This wheel has to turn around a fixed post that stands in the middle of it, inside a small servo. With its underside at height 0, the post is 5.6 mm across up to 0.85 mm and 3.2 mm across up to 2.4; a 9-tooth, module 0.3 pinion, its 20° teeth shifted out by 0.4 module, on an axis 7.05 mm away drives the wheel at a ratio of 38:9, with its teeth covering -0.5 to 1.1 mm, and a 5 mm pinion turns on that same axis above 1.45. The wheel carries the next pinion, whose ten module 0.3 teeth, shifted out alike, are cut down to 3.2 mm and reach from 4.1 down to 2.45 mm, and passes 0.05 N m to it at up to 840 rpm, in grease; other wheels pass at -0.5 and 4.95 mm, and the yearly need is 50,000.

A flat wheel would hit the post, so this one is shaped like a hat: a toothed brim at the bottom, a hollow crown over the post, and the pinion gripped in the top.

The brim has 38 teeth on a face of 1 mm. The tooth force is only 0.05 N m / 5.7 mm = 9 N, so free-cutting brass is strong enough and quick to machine.

The crown is bored 6.2 mm, which leaves 0.3 mm round the post. Outside it is 7.8 mm, for a 0.8 mm wall, and it passes the neighbouring 5 mm pinion with 0.65 mm to spare. The top is 1.5 mm thick and ends at 4.1 mm, clear of the wheel above. It is broached to bite on the pinion's cut-down teeth, leaving 0.15 mm of them below for staking.

The blank is turned from bar, hollowed from the other side, broached and hobbed.

CAD program (CadQuery, mm):

```python
"""Second wheel. Shaped like a hat, to pass over the fixed post."""

import math
import cadquery as cq

MESH_2 = (0.3, 9, 38, 0.06)
MESH_3 = (0.3, 10, 37, 0.04)
PINION_SHIFT, PRESSURE_ANGLE = 0.4, 20
TIP_CUT = 0.15  # in modules: the pinions' teeth are shortened to a land of about half a module
PINION_BACKLASH = 0.01  # the wheel takes the rest
WHEEL_2_FACE = 1
WHEEL_2_H = 4.1
HAT_D, HAT_BORE, HAT_WEB = 7.8, 6.2, 1.5
STUB_2 = 3.2
STUB_PRESS = 0.06
GEAR_LEAD_IN = 0.2


def tip_diameter(module, teeth, shift):
    return module * (teeth + 2 + 2 * shift - 2 * TIP_CUT * (shift > 0))


def wheel_of(mesh):
    return mesh[0], mesh[2], -PINION_SHIFT, mesh[3] - PINION_BACKLASH


def pinion_of(mesh):
    return mesh[0], mesh[1], PINION_SHIFT, PINION_BACKLASH


def gear_outline(module, teeth, shift, backlash):
    """Involute spur teeth, with one tooth on +x."""
    pressure = math.radians(PRESSURE_ANGLE)
    pitch_r = module * teeth / 2
    base_r, root_r = pitch_r * math.cos(pressure), pitch_r - module * (1.25 - shift)
    tip_r = tip_diameter(module, teeth, shift) / 2
    thickness = module * (math.pi / 2 + 2 * shift * math.tan(pressure)) - backlash

    def half_angle(r):
        roll = math.acos(min(base_r / r, 1))
        return thickness / (2 * pitch_r) + math.tan(pressure) - pressure - math.tan(roll) + roll

    def at(r, turn):
        return r * math.cos(turn), r * math.sin(turn)

    start_r, step = max(base_r, root_r), 2 * math.pi / teeth
    mid_r = (start_r + tip_r) / 2
    outline = cq.Workplane("XY").moveTo(*at(root_r, -half_angle(root_r)))
    for k in range(teeth):
        turn = k * step
        if start_r > root_r:
            outline = outline.lineTo(*at(start_r, turn - half_angle(start_r)))
        outline = (
            outline
            .threePointArc(at(mid_r, turn - half_angle(mid_r)), at(tip_r, turn - half_angle(tip_r)))
            .threePointArc(at(tip_r, turn), at(tip_r, turn + half_angle(tip_r)))
            .threePointArc(at(mid_r, turn + half_angle(mid_r)), at(start_r, turn + half_angle(start_r)))
        )
        if start_r > root_r:
            outline = outline.lineTo(*at(root_r, turn + half_angle(root_r)))
        outline = outline.threePointArc(at(root_r, turn + step / 2), at(root_r, turn + step - half_angle(root_r)))
    return outline.close()


def serration_points(mesh, stub_d):
    """Corners of the toothed hole that grips a pinion's cut-down teeth."""
    module, teeth, shift, _ = pinion_of(mesh)
    outer_r, inner_r = (stub_d - STUB_PRESS) / 2, serration_pilot(mesh) / 2
    half = module * (math.pi / 2 + 2 * shift * math.tan(math.radians(PRESSURE_ANGLE))) / (module * teeth)
    corners = [(inner_r, -1.08 * half), (outer_r, -0.9 * half), (outer_r, 0), (outer_r, 0.9 * half), (inner_r, 1.08 * half)]
    return [(r * math.cos(k * 2 * math.pi / teeth + a), r * math.sin(k * 2 * math.pi / teeth + a)) for k in range(teeth) for r, a in corners]


def serration_pilot(mesh):
    module, teeth, shift, _ = pinion_of(mesh)
    return math.ceil(module * (teeth - 2.5 + 2 * shift) * 10 + 0.5) / 10


def lead_in(d, z, way, size=0.2):
    """The chamfer at the mouth of a hole that runs up (way 1) or down (-1) from z."""
    return cq.Solid.makeCone(d / 2 + size, d / 2, size, cq.Vector(0, 0, z), cq.Vector(0, 0, way))


wheel = (
    gear_outline(*wheel_of(MESH_2))
    .extrude(WHEEL_2_FACE)
    .union(cq.Workplane("XY").circle(HAT_D / 2).extrude(WHEEL_2_H))
    .cut(cq.Workplane("XY").circle(HAT_BORE / 2).extrude(WHEEL_2_H - HAT_WEB))
    .cut(cq.Workplane("XY").polyline(serration_points(MESH_3, STUB_2)).close().extrude(WHEEL_2_H))
    .cut(cq.Workplane(obj=lead_in(serration_pilot(MESH_3), WHEEL_2_H, -1, GEAR_LEAD_IN)))
)

result = wheel
```
